- Roof over the belt and rails of a moving table, to keep dripping glue off them.
- Datum: underside of the saddle that carries the table; w is up, v across from the middle, in mm.
- It spans 469 between two end plates, and is held only there: M3 screws at v ±55, w 16.
- The saddle passes under and round it along the whole length. Its plate reaches up to w 10, its ears start at v ±61, and the table's underside is at w 26.
- The bed's side walls below are 118 wide over all and end at w 1.5. Fingers must not get in between.
- People lean on it: 50 N at mid-span.
- Room temperature, hot glue drops, scraping.
- 300 a year.

A flat 3 mm strip over 469 mm would bend about 6 mm under a leaning hand. Skirts cure that: the section is a shallow channel, 118 mm wide and 10 mm high, 3 mm thick, and sinks about 1 mm. It clears the saddle's plate by 2 mm below and the ears by 2 mm at each side, with 4 mm left under the table.

The skirts end at w 12, which leaves a slit of 10.5 mm over the bed's walls. The saddle needs that slit: over the walls its plate is 7 mm thick, with 1.5 mm free below and 2 mm above. The 12 mm test finger doesn't fit, but a thin finger does: ISO 13857 asks for 100 mm between a slit of 10 to 12 mm and the nearest moving part, and here the saddle runs in the slit itself. So the cover can't keep fingers out by itself, and skirts long enough to do so would hit the saddle. The table must run behind an interlocked guard, with slits of 6 mm at most, 10 mm or more from anything that moves. That is a piece of its own, and I ask the lead engineer for it. It has to enclose the whole travel of table and head; the table alone sweeps 445 mm along the bed, 300 of travel and 145 of its own, and is 210 mm wide. The cover stays the same under it. The model still lacks this guard: until it is fitted, the need is missed, and the table must not run within anyone's reach.

I extrude it in 6063-T6, since the section is constant. Two open screw ports in the corners come with the profile, so the ends need only M3 threads, 8 mm deep, and no brackets. The sawn ends are broken and the piece is anodised. The upper edges are rounded by 2 mm.

The model, in build123d:

```python
"""Y cover."""

import math
from collections import namedtuple
from build123d import *

BASE_H = 120
BASE_Z = 46
DECK_Z = BASE_Z + BASE_H
SIDE_Y = 10
SIDE_L = 470
MID_Y = SIDE_Y + SIDE_L / 2
Guide = namedtuple("Guide", "name rail_w rail_h pitch head block_w block_l height clear holes")
MGN15 = Guide("MGN15C", 15, 10, 40, 4.5, 32, 42.1, 16, 4, (20, 25))
BED_L = SIDE_L - 1
BED_W, Y_COVER_TOP, Y_COVER_T, Y_COVER_LIP, Y_COVER_PORT = 118, 22, 3, 12, (55, 16)
END_PLATE_SCREW = (44.5, -1)
Drive = namedtuple("Drive", "name frame on moves travel pose guide rail_l rail_v block_u carriage_l idler_u motor_u motor_l socket belt_w")
Y = Drive("y", Plane((0, MID_Y, DECK_Z + 10), (0, 1, 0), (0, 0, 1)).location, "frame", "table", 300, -132, MGN15, 400, 38, 25, 92, -189, 189, 76, 90, 15)
PITCH = {3: 0.5, 4: 0.7, 5: 0.8, 6: 1, 8: 1, 10: 1.5, 12: 1, 16: 1}
POINT = math.tan(math.radians(20))
CUT = Mode.SUBTRACT
SIDES = (1, -1)


def facing(way, points):
    """Places at the points, with z along way."""
    return [Plane(p, (0, 1, 0) if abs(way[0]) > 0.5 else (1, 0, 0), way).location for p in points]


def within(frame, places):
    return [frame * p for p in places]


def own(at, places):
    """The places in the coordinates of the piece that stands at at."""
    return within(at.inverse(), places)


Y_END_AT = [Y.frame * Rot(0, 0, turn) * Pos(-BED_L / 2, 0, 0) for turn in (0, 180)]
END_PLATE_HOLES, Y_COVER_HOLES = (facing((-1, 0, 0), [(0, k * v, w) for k in SIDES]) for v, w in (END_PLATE_SCREW, Y_COVER_PORT))


def turned(profile):
    """A round solid from its (radius, z) outline."""
    return Solid.revolve(Face(Wire.make_polygon([(r, 0, z) for r, z in profile])), 360, Axis.Z)


def sunk(places, profile):
    with Locations(*places):
        add(turned(profile), mode=CUT)


def drilled(places, d, depth, blind=False):
    sunk(places, [(0, 0), (d / 2, 0), (d / 2, -depth), (0, -depth - blind * d / 2 * POINT)])


def tapped(places, size, depth, blind=False):
    """Threads lie at the major diameter; a blind one is drilled two pitches deeper."""
    if not blind:
        return drilled(places, size, depth)
    core, deep = (size - PITCH[size]) / 2, depth + 2 * PITCH[size]
    sunk(places, [(0, 0), (size / 2, 0), (size / 2, -depth), (core, -depth), (core, -deep), (0, -deep - core * POINT)])


def span(x0, x1, y0, y1, mode=Mode.ADD):
    with Locations(((x0 + x1) / 2, (y0 + y1) / 2)):
        Rectangle(abs(x1 - x0), abs(y1 - y0), mode=mode)


def screw_port(x, y, size, opens):
    """An extruded boss at the tap's core size, open over 60 degrees."""
    core = size - PITCH[size]
    with Locations(Pos(x, y) * Rot(0, 0, opens)):
        Circle(size * 0.75 + 1)
        Circle(core / 2, mode=CUT)
        Rectangle(size * 0.75 + 1.2, core / 2, align=(Align.MIN, Align.CENTER), mode=CUT)


def y_cover_section():
    with BuildSketch(mode=Mode.PRIVATE) as s:
        span(-BED_W / 2, BED_W / 2, Y_COVER_LIP, Y_COVER_TOP)
        span(Y_COVER_T - BED_W / 2, BED_W / 2 - Y_COVER_T, Y_COVER_LIP, Y_COVER_TOP - Y_COVER_T, CUT)
        fillet(s.vertices().group_by(Axis.Y)[-1], 2)
        for k in SIDES:
            screw_port(k * Y_COVER_PORT[0], Y_COVER_PORT[1], 3, -90 - 60 * k)
    return Plane.YZ * s.sketch


with BuildPart() as p:
    extrude(y_cover_section(), BED_L / 2, both=True)
    tapped(own(Y.frame, [at * h for at in Y_END_AT for h in Y_COVER_HOLES]), 3, 8)

result = p.part
```
